- Job: the fixed left wing stump of a folding-wing drone. It fairs the wing tube between body and hinge and leads the wing's wires past it.
- Datum: centre of the wing tube where it leaves the body side. x outboard, y aft, z up.
- Tube: 12 x 12 mm, ends at x = 83. It carries the wing's bending.
- Metal hinge block: 15 mm wide, from y = -6 to 9, starts at x = 83. An M3 screw enters the tube from below at x = 69.
- Hinge point: (99, 2, 2.5); axis inboard, forward and up, 40° from the span and 45° above level. The wing's metal fitting swings below the plane square to the axis there, through up to 105° from spread; the wing's trough, which lies mostly above that plane, turns with it.
- Spread, the wing's trough lies round the stub: floor at z = -14, 28 mm wide; 67 mm wide at z = 11.
- The wing's root face leans 31° outward at the top, starting from its leading edge at (17, -48, -5). Section: NACA 3415, 155 mm chord, 4° incidence.
- Plugs 12.5 x 6.2 mm must pass behind the tube.
- Air and handling loads; sun. Five a year.

Since the tube takes the bending, this piece only has to hold its shape, guide wires and stand sunlight. Printed ASA does that, and it can form the slanted ends and inner passages in one piece.

The arm is 88 mm long, about 43 mm wide and 17 mm high, which fits inside the wing's trough. A 12.2 mm square passage takes the tube, with a separate passage behind it large enough for the plugs. Further pockets ahead of the tube remove material that carries nothing.

At the body, a collar with the wing's own section continues the leading part of the airfoil. It ends 0.6 mm short of the leaning root face, so the spread wing closes against a small even gap. The outer end is cut 0.5 mm above the hinge plane, clear of the wing's metal fitting as it swings. A 3.4 mm hole below lets the cross screw through.

The part in CadQuery (millimetres):

```python
"""Stub L. The origin is the leading edge of the wing's root, at (17, -48, -5) from the brief's datum; the axes point the same ways."""

import math
import cadquery as cq

DECK = 300
POD_HALF = 40
ROOT_AT = (57, 21, DECK - 26.5)
CHORD, THICKNESS, CAMBER, INCIDENCE, ROOT_BEVEL = 155, 0.15, 0.03, 4, 31
STUB = [(38, -4.3), (63, -4.3), (72, 10.4), (50, 12.9), (29, 12.1)]
STUB_END, TUBE_END, TUBE, TUBE_AT = 71, 66, 12, (48, 5)
CROSS_SCREW_X = 52
HINGE_AT, HINGE_AZIMUTH, HINGE_ELEVATION = (82, 50, 7.5), math.radians(40), math.radians(45)
LAND = 0.5
KNUCKLE = (25, 42, 57, -1, 16.5)
AXIS = (
    -math.cos(HINGE_ELEVATION) * math.cos(HINGE_AZIMUTH),
    -math.cos(HINGE_ELEVATION) * math.sin(HINGE_AZIMUTH),
    math.sin(HINGE_ELEVATION),
)
HINGE = cq.Plane(origin=HINGE_AT, normal=AXIS)
TILT, BEVEL_ANGLE = math.radians(INCIDENCE), math.radians(ROOT_BEVEL)
BEVEL = cq.Plane(
    origin=(0, 0, 0),
    normal=(
        math.cos(BEVEL_ANGLE),
        -math.sin(BEVEL_ANGLE) * math.sin(TILT),
        -math.sin(BEVEL_ANGLE) * math.cos(TILT),
    ),
)


def slab(x0, x1, y0, y1, z0, z1):
    return cq.Workplane().box(x1 - x0, y1 - y0, z1 - z0, centered=False).translate((x0, y0, z0))


def along_x(section, x0, x1):
    """Extrudes a section (y, z) from x0 to x1."""
    return cq.Workplane("YZ", origin=(x0, 0, 0)).placeSketch(section).extrude(x1 - x0)


def outline(points):
    """A polygon; a third number rounds that corner."""
    corners = [p[:2] for p in points]
    sketch = cq.Sketch().polygon(corners + corners[:1])
    for p in points:
        if len(p) > 2:
            corner = cq.selectors.NearestToPointSelector((p[0], p[1], 0))
            sketch = sketch.reset().vertices(corner).fillet(p[2])
    return sketch.reset()


def half_thickness(u):
    return 5 * (0.2969 * math.sqrt(u) - 0.126 * u - 0.3516 * u**2 + 0.2843 * u**3 - 0.1015 * u**4)


def wing_point(u, side):
    """NACA 3415 with a trailing edge of 1.2; side 1 is the upper surface."""
    camber = CAMBER * (0.8 * u - u * u) / 0.16 if u < 0.4 else CAMBER * (0.2 + 0.8 * u - u * u) / 0.36
    x = CHORD * u
    y = CHORD * (camber + side * THICKNESS * half_thickness(u)) + side * 0.35 * u
    return (x * math.cos(TILT) + y * math.sin(TILT), y * math.cos(TILT) - x * math.sin(TILT))


FOIL_STEPS = (0.006, 0.014, 0.026, 0.046, 0.075, 0.115, 0.17, 0.23, 0.3, 0.42, 0.6, 0.8, 1)  # arcs as far as the thickest point, then a spline


def foil(x0, x1):
    """The wing's airfoil, from x0 to x1."""
    upper, lower = ([wing_point(u, side) for u in FOIL_STEPS] for side in (1, -1))
    wing = cq.Workplane("YZ", origin=(x0, 0, 0))
    for skin in (upper, lower):
        wing = wing.moveTo(*skin[0])
        for k in range(0, len(skin) - 5, 2):
            wing = wing.threePointArc(skin[k + 1], skin[k + 2])
        wing = wing.spline(skin[-4:], includeCurrent=True)
    return (
        wing.moveTo(*lower[0]).threePointArc(wing_point(0, 1), upper[0])
        .moveTo(*lower[-1]).lineTo(*upper[-1])
        .wire()
        .extrude(x1 - x0)
    )


STUB_WAY = [(55.2, -3.1), (62.2, -3.1), (69.8, 9.3), (55.2, 10.9)]  # a wing plug passes

root = POD_HALF - ROOT_AT[0]
y, z = TUBE_AT

inboard = cq.Workplane(BEVEL).workplane(offset=-0.6).rect(400, 400).extrude(-200)
hinge_side = cq.Workplane(HINGE).workplane(offset=LAND).rect(400, 400).extrude(200)

part = (
    foil(root, 15)
    .intersect(along_x(outline([(-5, -20), (57, -20), (57, -11.5), (74, 16), (-5, 16)]), root, 15))
    .intersect(inboard)
    .union(along_x(outline([(*p, r) for p, r in zip(STUB, (4, 2, 1.2, 120, 1.5))]), root, STUB_END))
    .intersect(hinge_side)
)

# Room for the wing tube, the hinge block, the wires and the cross screw, then the pockets
part = (
    part
    .cut(slab(root, STUB_END, y - TUBE / 2 - 0.1, y + TUBE / 2 + 0.1, z - TUBE / 2 - 0.1, z + TUBE / 2 + 0.1))
    .cut(slab(TUBE_END - 0.2, STUB_END, KNUCKLE[1] - 0.3, 80, -10, 20))
    .cut(along_x(outline(STUB_WAY), root, STUB_END))
    .cut(slab(TUBE_END - 42, TUBE_END, STUB_WAY[0][0], 80, -5, 8.7))
    .cut(cq.Workplane("XY", origin=(CROSS_SCREW_X, y, z)).circle(3.4 / 2).extrude(-10))
    .cut(along_x(outline([(8, 4), (8, -4), (34, -7), (27, 9.5)]), root, root + 10))
    .cut(along_x(outline([(31.6, 10.9), (38.7, -2.4), (40.6, -2.4), (40.6, 11.3)]), root, TUBE_END - 4))
)

result = part
```
